- Purpose: reinforce, from inside, the end wall on which a swinging electrical box hangs, and hold its hinge screws.
- Measure depth from the box's front face and height from its underside.
- The wall is 1.2 mm stainless sheet. Inside, floor and roof lie at heights 1.2 and 258.8; the box is 85 deep, with a lip at the back from 83.8.
- Four M4 hinge screws come through at depth 76, heights 16, 44, 216 and 244, with 5.3 mm of thread left to engage.
- Cables pass at depth 22 to 66, heights 13 to 73, 87 to 137 and 155 to 245; corner radius 8.
- A 4 mm floor plate butts against this part from depth 32 to 81. It brings up to 600 N from the stay that stops the door.
- Each hinge pulls or pushes with 140 N.
- 200 a year, indoors.

The wall alone would give an M4 screw fewer than two turns of thread. A 4 mm plate gives nearly six, and the screws still pass right through it. So the doubler is a flat piece of 304, cut by laser and tapped; no nuts have to be held inside the box.

It stands from floor to roof, 257.6 mm high, and is welded to both as well as to the wall. The hinge forces then go into the whole channel, not into a patch of thin sheet. It covers depth 4 to 81. That reaches the full width of the stay's floor plate, which is welded to it, and stays clear of the lip at the back.

The three cable openings repeat the wall's. They leave a 15 mm strip behind them for the hinge screws, and 18 mm in front. The screw holes keep 3 mm of metal to the rear edge, enough for 140 N shared by two screws. The stay loads the lower hinge harder. The hinges sit at heights 30 and 230, and the stay pulls at the floor, so its 600 N becomes 600 x 230 / 200 = 690 N there, or 345 N a screw. That pushes the screws toward the front, where 8 mm of metal is left before the opening. On 4 x 4 mm of bearing it makes 22 N/mm², which 304 carries easily.

The model, in CadQuery:

```python
"""Hinge doubler. Backs the hinge end from floor to roof, and takes the hinges' screws.

y is the depth from the box's front face; z is the height above the box's underside, plus 5.
x runs from the plate's inner face toward the end wall.
"""

import cadquery as cq


def pair(half, centre=0):
    return (centre - half, centre + half)


def inset(span, by):
    return (span[0] + by, span[1] - by)


FLOOR = 5  # the box's underside
BOX_H = 260
BOX_T = 1.2
BOX_TOP = FLOOR + BOX_H
BOX_WINDOWS, BOX_WINDOW_Y, BOX_WINDOW_R = ((18, 78), (92, 142), (160, 250)), (22, 66), 8  # on the hinge side
HINGE_Z = (35, 235)
HINGE_BOX_Y = 76
HINGE_SCREW = 14
DOUBLER_T = 4
DOUBLER_Y = (4, 81)


def slab(y, z, radius):
    """A rectangle with round corners, extruded."""
    return (
        cq.Workplane("YZ")
        .center(sum(y) / 2, sum(z) / 2)
        .rect(y[1] - y[0], z[1] - z[0])
        .extrude(DOUBLER_T)
        .edges("|X")
        .fillet(radius)
    )


def hinge_screws(y):
    return [(y, z) for middle in HINGE_Z for z in pair(HINGE_SCREW, middle)]


doubler = slab(DOUBLER_Y, inset((FLOOR, BOX_TOP), BOX_T), 2)
for window in BOX_WINDOWS:
    doubler = doubler.cut(slab(BOX_WINDOW_Y, window, BOX_WINDOW_R))
doubler = doubler.cut(
    cq.Workplane("YZ").pushPoints(hinge_screws(HINGE_BOX_Y)).circle(4 / 2).extrude(DOUBLER_T)
)

result = doubler
```
